- Carries a tilting lamp shade between two arms. One per lamp, 2,000 a year.
- Datum: the level pivot axis, 130 mm from the wall.
- Stem: its 20 mm end face is 68.5 mm behind the axis, toward the wall. A hollow M10x1 screw with an 18 mm toothed washer clamps the yoke to it. A 2 mm pin, 8.2 mm to the right of the stem's centre, stops rotation.
- Shade: friction washers, 8.9 mm across, press on the arms from inside, 62 mm apart. A plain 5 mm shank passes through each arm. Beside each shank is a 2 mm stop pin, parallel to the axis and 6.2 mm from it, on the wall side when the shade hangs straight down; it must stop the shade 20 degrees toward the wall and 70 degrees outward.
- Knobs outside cover a 17.5 mm circle. Between the arms, the shade's top sweeps a 37 mm radius; below them the dome comes within 15 mm of the axis's level.
- Loads: 30 N up, 114 mm in front of the axis at the outer stop, all on one stop pin; at another time a hand's pull, 100 N down on one arm at the axis.

One strip bent to a U does the whole job without welds: 18 x 2.5 mm S355, laser cut flat, rolled, drilled for the key pin and blackened.

The push comes in through one arm and twists half of the flat back, 67 mm behind the axis: 30 x (114 + 67) / (0.304 x 18 x 2.5²) = 159 MPa, against 205 at yield in shear. The hand's pull twists it harder, 100 x 67 / (0.304 x 18 x 2.5²) = 196 MPa, and it still springs back, but only just. At 1.5 mm the push alone would make 425 MPa, and the yoke would stay bent.

The bends have a 20 mm inside radius, eight times the thickness, which can be rolled without a press tool. They leave 22 mm of flat back, just enough for the 20 mm stem.

The arms reach 9 mm below the axis, clear of the dome. Each has a 5.3 mm pivot hole and a curved slot 2.5 mm wide. The slot leaves 2.3 mm of metal to the pivot hole and 2 mm to the edge. It starts outside the friction washer and ends inside the knob's circle, so it is covered from outside.

The part in CadQuery (millimetres):

```python
"""Yoke."""

import math
import cadquery as cq

TILT_IN, TILT_OUT = 20, 70  # stops toward and away from the wall, from straight down
LAMP_HOLE = 10.4
PIN_D = 2
STOP_R = 6.2
STOP_SLOT = 2.5
YOKE_T, YOKE_W, YOKE_GAP, YOKE_R = 2.5, 18, 62, 20
YOKE_DEPTH = 66  # pivot to the inside of the back
PIVOT_HOLE = 5.3
KEY_R, KEY_HOLE = LAMP_HOLE / 2 + 1.5 * PIN_D, 2.2  # a pin in the stem's end face keys the yoke to it


def polar(r, angle):
    a = math.radians(angle)
    return r * math.cos(a), r * math.sin(a)


def eye():
    """Cutters for both arms' pivot holes and stop pin slots; the sketch's x is the part's y and points to the wall."""
    play = math.degrees((STOP_SLOT - PIN_D) / 2 / STOP_R)
    start, end = play - TILT_OUT, TILT_IN - play
    inner, outer = STOP_R - STOP_SLOT / 2, STOP_R + STOP_SLOT / 2
    slot = (
        cq.Workplane("YZ")
        .moveTo(*polar(outer, start))
        .threePointArc(polar(outer, (start + end) / 2), polar(outer, end))
        .tangentArcPoint(polar(inner, end), relative=False)
        .threePointArc(polar(inner, (start + end) / 2), polar(inner, start))
        .tangentArcPoint(polar(outer, start), relative=False)
        .close()
        .extrude(YOKE_GAP, both=True)
    )
    pivot = cq.Workplane("YZ").circle(PIVOT_HOLE / 2).extrude(YOKE_GAP, both=True)
    return pivot.union(slot)


def block(width, top, radius):
    """A block from in front of the arms' ends to y = top, with its two corners toward the wall rounded."""
    return (
        cq.Workplane("XY", origin=(0, -YOKE_W, 0))
        .box(width, top + YOKE_W, YOKE_W, centered=(True, False, True))
        .edges("|Z and >Y")
        .fillet(radius)
    )


holes = eye()
yoke = block(YOKE_GAP + 2 * YOKE_T, YOKE_DEPTH + YOKE_T, YOKE_R + YOKE_T).cut(
    block(YOKE_GAP, YOKE_DEPTH, YOKE_R)
)

# round ends and their holes
ends = (
    cq.Workplane("YZ")
    .center(YOKE_DEPTH, 0)
    .slot2D(2 * YOKE_DEPTH + YOKE_W, YOKE_W)
    .extrude(YOKE_GAP, both=True)
)
yoke = yoke.intersect(ends).cut(holes)

stem_holes = (
    cq.Workplane("XZ")
    .circle(LAMP_HOLE / 2)
    .moveTo(KEY_R, 0)
    .circle(KEY_HOLE / 2)
    .extrude(-2 * YOKE_DEPTH)
)
result = yoke.cut(stem_holes)
```
